A solenoid that releases a breaker's closing latch has to stand beside an upright 6 mm steel plate, and this part carries it. The coil has a frame 30 mm square, 45 mm long and 0.2 kg in weight, with its side against the plate and two M4 threads, 5 mm deep, in its underside at 6 and 24 mm from the plate's face; it strikes parallel to the plate with up to 120 N, on a line 15 mm from the plate and 15 mm above its own underside, 10,000 times. A fitter must be able to change the coil from below, the plate can be given a slot, and 600 are needed yearly.

A flat tongue is enough if it is stiff against the sideways kick. It is laser cut from 6 mm S235, 14 mm wide and 30 mm deep like the coil, with rounded outer corners.

At the root a tab, 10 mm wide and 5 mm long, enters a slot in the plate. The shoulders beside it set the depth. The tab ends 1 mm short of the plate's far face, which leaves a pocket for the weld.

Two 4.5 mm holes at 6 and 24 mm pass M4 screws up from below. With a 10 mm screw and 6 mm of shelf, 4 mm of thread engages, short of the 5 mm hole's end.

The kick of 120 N at 15 mm gives 1.8 N m at the root. On a section of 100 mm³ that is 18 MPa. The kick also acts 18 mm above the shelf's middle, a twist of 2.2 N m that adds about 25 MPa of shear in the tab. Both are low enough that the shelf won't tire. Zinc plating follows the welding.

The part in CadQuery (millimetres):

```python
"""Coil shelf."""

import cadquery as cq

CLEAR = {3: 3.4, 4: 4.5, 5: 5.5, 6: 6.6, 8: 9, 10: 11, 12: 13}
SIDE_T = 6
COIL_LUG = (14, 30, 6)
COIL_LUG_TAB = 10
COIL_SCREWS = (6, 24)

hole = CLEAR[4]

width, depth, thick = COIL_LUG
tab = (
    cq.Workplane("XY", origin=(0, 1 - SIDE_T, 0))
    .box(COIL_LUG_TAB, SIDE_T - 1, thick, centered=(True, False, True))
)
lug = (
    cq.Workplane("XY")
    .box(width, depth, thick, centered=(True, False, True))
    .edges("|Z and >Y")
    .fillet(3)
    .union(tab)
    .faces(">Z")
    .workplane(origin=(0, 0, 0))
    .pushPoints([(0, y) for y in COIL_SCREWS])
    .hole(hole)
)

result = lug
```
